To clean a pump's inlet filter, the user unscrews this cap; the garden hose's swivel hangs on it. Datum: the end that faces the pump.
- Strainer body: M24 × 1.5 male thread from 3 to 8 mm, ending in a plain nose at 12 mm. Before the thread is a 21.8 mm neck with an O-ring of 2 mm cord.
- Filter: its rim, 22 mm across and 1.5 mm thick, lies on the nose and must be trapped there.
- Swivel: a hollow stem, 7.3 mm long with an M18 × 1 thread on its last 5.7 mm, enters from the other end and bears on that end with a 20 mm shoulder. A nut, 28.6 mm across flats with a 20.2 mm bore, must turn freely against the same end.
- Water at 8 bar; the hose gets dragged about.
- 8,000 a year.

One spanner has to undo this cap with a wet hose hanging from it, so it is turned from 31.75 mm hexagon brass, C360, 21 mm long.

The O-ring needs a smooth bore: a 25 mm mouth, 3 mm deep with a lead-in, squeezes the 2 mm cord by 20% on its neck. Behind it the M24 thread takes all 5 mm of the body's thread. The floor is at 13.5 mm, 1.5 mm beyond the body's nose, which is just the thickness of the filter's rim and traps it there.

The remaining 7.5 mm of floor carry the M18 × 1 thread for the swivel's stem. Its fine pitch gives about five full turns on the stem. The outer end is a round boss, 22 mm across and 2 mm high. The swivel nut turns on this narrow ring, clear of the hexagon.

The part in FreeCAD (millimetres):

```python
"""Strainer cap. The end that faces the pump is at z = 0, and the cap runs from there toward -z."""

import FreeCAD as App
import Part
from FreeCAD import Vector
from math import cos, radians, sin, tan

M18_FINE = (18, 1)
M24 = (24, 1.5)
NECK = 3
MOUTH_OVER = 1
LEAD_IN, LEAD_ANGLE = 0.5, 30  # a side, at the mouth that the O-ring enters
LARGE_HEX = 31.75
STRAINER_CAP_L = 21
STRAINER_TAP = 11.2
STRAINER_CAP_FLOOR = 13.5


def tap_drill(thread):
    core = thread[0] - thread[1]
    return round(core, 1) if core < 13 else round(core * 2) / 2


def hex_head(flats, z0, z1, corners=1.16, under=0.98):
    """Corners of a hexagon's turned outline, chamfered at both ends."""
    rise = flats / 2 * tan(radians(30))
    return [
        (under * flats, z0),
        (corners * flats, z0 + (corners - under) * rise),
        (corners * flats, z1 - (corners - 0.98) * rise),
        (0.98 * flats, z1),
    ]


mouth = M24[0] + MOUTH_OVER

# (diameter, z) corners, up the outside and back down the bore
outside = [
    (22, -STRAINER_CAP_L),
    (22, 2 - STRAINER_CAP_L),
    *hex_head(LARGE_HEX, 2 - STRAINER_CAP_L, 0, 1.1),
]
bore = [
    (mouth + 2 * LEAD_IN, 0),
    (mouth, -LEAD_IN / tan(radians(LEAD_ANGLE))),
    (mouth, -NECK),
    (M24[0], -NECK),
    (M24[0], -STRAINER_TAP),
    (tap_drill(M24), -STRAINER_TAP),
    (tap_drill(M24), -STRAINER_CAP_FLOOR),
    (M18_FINE[0], -STRAINER_CAP_FLOOR),
    (M18_FINE[0], -STRAINER_CAP_L),
]

corner_r = LARGE_HEX / 2 / cos(radians(30))
hex_points = [
    Vector(corner_r * cos(radians(a)), corner_r * sin(radians(a)), -2 * STRAINER_CAP_L)
    for a in range(0, 360, 60)
]
hexagon = Part.Face(Part.makePolygon(hex_points + hex_points[:1])).extrude(
    Vector(0, 0, 4 * STRAINER_CAP_L)
)

# The profile stands on the middle of a flat, which keeps the seam off the hexagon's corners
profile = [Vector(0, d / 2, z) for d, z in outside + bore]
turned = Part.Face(Part.makePolygon(profile + profile[:1])).revolve(
    Vector(0, 0, 0), Vector(0, 0, 1), 360
)

result = turned.common(hexagon)
Part.show(result)
```
